A robot's wrist body swings between the two cheeks of the forearm and carries the tool's motor. From the wrist centre, z is the swing axis and x the tool axis. At z 25 the swing reducer offers its turning flange: Ø31, Ø11 bore, ten M3 threads on 25 mm. Screw heads on its fixed case, outside Ø43, come down to z 24.

On the far side a 25 × 37 × 7 bearing sits from z −36 to −29; the cheek is at −37.5. A 4 mm slot in that cheek, at x 0 and from y 25 outward, takes the gauge that sets the wrist straight. The motor, 40 mm square, slides in from the front. Its plate bears at x 28, on M3 screws at y ±23.7, z 19.7 and −31, and 3 mm dowels at y ±24.3, z −14. Its plugs need 6 mm beside it toward −z, and its tail sticks out behind under a cap. Peak swing torque is 12 N m. Oil mist; 150 a year.

The motor has to pass right through, so the body is a short square tube, milled from a block of 6061-T6 on four sides. Its room is 42 mm wide and runs from z −28 to 20.5, which leaves 8 mm beside the motor for plugs and leads. The 5.5 mm corners suit a cutter and still clear the motor's flange.

The near wall ends at z 23.5, half a millimetre short of the case's screw heads. Only a Ø31 boss reaches the flange at z 25, with a spigot for its bore. Ten M3 screws go in from inside. They are countersunk, because the motor passes 0.5 mm away. At 12 N m each carries 12 / 0.0125 / 10 = 96 N.

The far wall is 8 mm thick, so the bearing sits 7 mm deep against a 1 mm lip. A slot in its +y edge, 4 mm wide and 4 mm deep, takes the gauge together with the cheek's. The sides are 6.5 mm thick and take the plate's threads and dowels. The rear has the same four threads for the cap.

CAD program (CadQuery, mm):

```python
"""Wrist."""

import math
import cadquery as cq

LEAD_IN = 0.4
SLIP = 0.04  # off a pilot's diameter
TIGHT = 0.01
ZERO_SLOT = 4
PITCH = {3: 0.5}
CLEAR = {3: 3.4}
CUP_HIGH = 23
FLANGE_D, FLANGE_BORE, FLANGE_PCD = 31, 11, 25  # the swing reducer's turning flange
B6805 = (25, 37, 7)
FORE_SIDE = 48
J5_MARK_FLOOR = 25
WRIST_REAR, WRIST_FRONT, WRIST_HALF, WRIST_NEAR, WRIST_FAR = -24, 28, 27.5, 23.5, -36
WRIST_ROOM = (21, -28, 20.5)
J5_OUT = FORE_SIDE - CUP_HIGH
WRIST_SCREWS = [(y * 23.7, z) for y in (-1, 1) for z in (19.7, -31)]
WRIST_DOWELS = [(24.3, -14), (-24.3, -14)]


def revolved(points):
    return cq.Workplane("XZ").polyline(points).close().revolve()


def drilled(d, depth):
    """A blind hole that ends in the drill's point."""
    r = d / 2
    tip = r / math.tan(math.radians(70))
    return revolved([(0, 0), (r, 0), (r, -depth), (0, -depth - tip)]).val()


def tapped(m, thread):
    """A blind threaded hole. Threads are plain."""
    r = (m - PITCH[m]) / 2
    depth = thread + 2 * PITCH[m]
    tip = r / math.tan(math.radians(70))
    return revolved(
        [(0, 0), (m / 2, 0), (m / 2, -thread), (r, -thread), (r, -depth), (0, -depth - tip)]
    ).val()


def drill(body, face, points, tool):
    """Cuts a row of holes into a face of the body."""
    return body.copyWorkplane(face).pushPoints(points).cutEach(lambda loc: tool.moved(loc), True)


def abutment(size):
    """The bore of a shoulder that touches only the outer ring."""
    return round(size[1] - 0.28 * (size[1] - size[0]))


WRIST_MARK, WRIST_MARK_TOP = (0, J5_MARK_FLOOR), WRIST_FAR + ZERO_SLOT  # in line with the cheek's slot when the wrist is straight


def wrist_room():
    half, low, high = WRIST_ROOM
    return (
        cq.Workplane("YZ", origin=(WRIST_REAR, 0, 0))
        .center(0, (low + high) / 2)
        .rect(2 * half, high - low)
        .extrude(WRIST_FRONT - WRIST_REAR)
        .edges("|X")
        .fillet(5.5)
    )


def bearing_seat():
    """The bearing's bore, with a lead-in at its mouth, and the shoulder's bore behind it."""
    r, shoulder = (B6805[1] - TIGHT) / 2, abutment(B6805) / 2
    floor, end = WRIST_FAR + B6805[2], WRIST_ROOM[1] + 2
    return revolved(
        [
            (0, WRIST_FAR),
            (r + LEAD_IN, WRIST_FAR),
            (r, WRIST_FAR + LEAD_IN),
            (r, floor),
            (shoulder, floor),
            (shoulder, end),
            (0, end),
        ]
    )


def make_wrist():
    body = (
        cq.Workplane("YZ", origin=(WRIST_REAR, 0, 0))
        .center(0, (WRIST_FAR + WRIST_NEAR) / 2)
        .rect(2 * WRIST_HALF, WRIST_NEAR - WRIST_FAR)
        .extrude(WRIST_FRONT - WRIST_REAR)
    )
    flange = cq.Workplane("XY", origin=(0, 0, WRIST_NEAR)).circle(FLANGE_D / 2).extrude(J5_OUT - WRIST_NEAR)
    pilot = (
        cq.Workplane("XY", origin=(0, 0, J5_OUT))
        .circle((FLANGE_BORE - SLIP) / 2)
        .extrude(2)
        .faces(">Z")
        .edges()
        .chamfer(LEAD_IN)
    )
    zero_slot = (
        cq.Workplane("XY", origin=(0, 0, WRIST_FAR))
        .center(WRIST_MARK[0], WRIST_MARK[1] + 10)
        .slot2D(20 + ZERO_SLOT, ZERO_SLOT, 90)
        .extrude(WRIST_MARK_TOP - WRIST_FAR)
    )
    wrist = body.union(flange).union(pilot).cut(wrist_room()).cut(bearing_seat()).cut(zero_slot)

    front = cq.Workplane("YZ", origin=(WRIST_FRONT, 0, 0))
    rear = cq.Workplane(cq.Plane((WRIST_REAR, 0, 0), (0, -1, 0), (-1, 0, 0)))
    wrist = drill(wrist, front, WRIST_SCREWS, tapped(3, 6.5))
    wrist = drill(wrist, front, WRIST_DOWELS, drilled(3, 6))
    wrist = drill(wrist, rear, WRIST_SCREWS, tapped(3, 7))

    # the flange's screws, sunk from inside the room
    ceiling = cq.Workplane(cq.Plane((0, 0, WRIST_ROOM[2]), (1, 0, 0), (0, 0, -1)))
    return (
        wrist.copyWorkplane(ceiling)
        .polarArray(FLANGE_PCD / 2, 90, 360, 10)
        .cskHole(CLEAR[3], 6.8, 90, depth=J5_OUT - WRIST_ROOM[2])
    )


result = make_wrist()
```
